The bed of a sheet router has an upper and a lower steel side member on each side, one above the other. Posts hold them apart and carry the moving gantry's load down.

- Both members are 200 mm wide, with 15 mm corner radii, and share one centreline. With the lower member's top face as z = 0, the upper member's underside lies at z = 248 mm.
- Five posts stand along each side, 750 mm apart.
- A 120 mm square cross tie meets the post's inner face, centred at z = 75 mm.
- Load on one post: 5 kN downward. Along the bed, 4 kN is shared by the five posts of a side.
- The joints must be permanent and survive stress relief with the whole frame.
- 1,500 posts a year.

The post has to fill a fixed gap and join permanently to steel members, so it is square S235 tube, sawn to 248 mm and welded all round.

I choose 160 × 160 × 10. The member's flat is 170 mm wide, so 5 mm of it is left on each side for the fillet weld, and the inner face is wide enough for the 120 mm tie. Strength doesn't decide it: 5 kN on about 5,800 mm² is under 1 MPa. Lengthwise, 800 N a post moves its top by about 0.001 mm.

The members close both ends, so the last weld would trap hot gas. One 6.6 mm vent at mid-height lets it out, and relieves the tube in the furnace. It sits in a face that looks along the bed, clear of the tie's weld. Square cuts and one hole are all the work there is.

CAD program (FreeCAD, mm):

```python
"""Post. Its origin is at mid-height, 124 mm above the lower member's top face; y runs along the bed."""

import FreeCAD as App
import Part
from FreeCAD import Vector

MEMBER_WALL = 10
LOWER_Z, UPPER_Z = (130, 210), (458, 558)
POST_W = 160


def both(half, middle=0):
    return (middle - half, middle + half)


BACK = Vector(0, 1, 0)


def rod(d, start, way, length):
    return Part.makeCylinder(d / 2, length, start, way)


def slab(size, z, r):
    """A rectangle with round corners, between two heights."""
    width, height = size
    block = Part.makeBox(width, height, z[1] - z[0], Vector(-width / 2, -height / 2, z[0]))
    # only the upright edges have their centres at mid-height
    corners = [e for e in block.Edges if abs(e.CenterOfMass.z - (z[0] + z[1]) / 2) < 1e-3]
    return block.makeFillet(r, corners)


def box_tube(width, height, wall, length):
    """Hollow section along z, about its middle."""
    outer = slab((width, height), both(length / 2), 1.5 * wall)
    inner = slab((width - 2 * wall, height - 2 * wall), both(length / 2), wall / 2)
    return outer.cut(inner)


piece = box_tube(POST_W, POST_W, MEMBER_WALL, UPPER_Z[0] - LOWER_Z[1])
piece = piece.cut(rod(6.6, Vector(0, 0, 0), BACK, POST_W))  # weld vent

result = piece
Part.show(result)
```
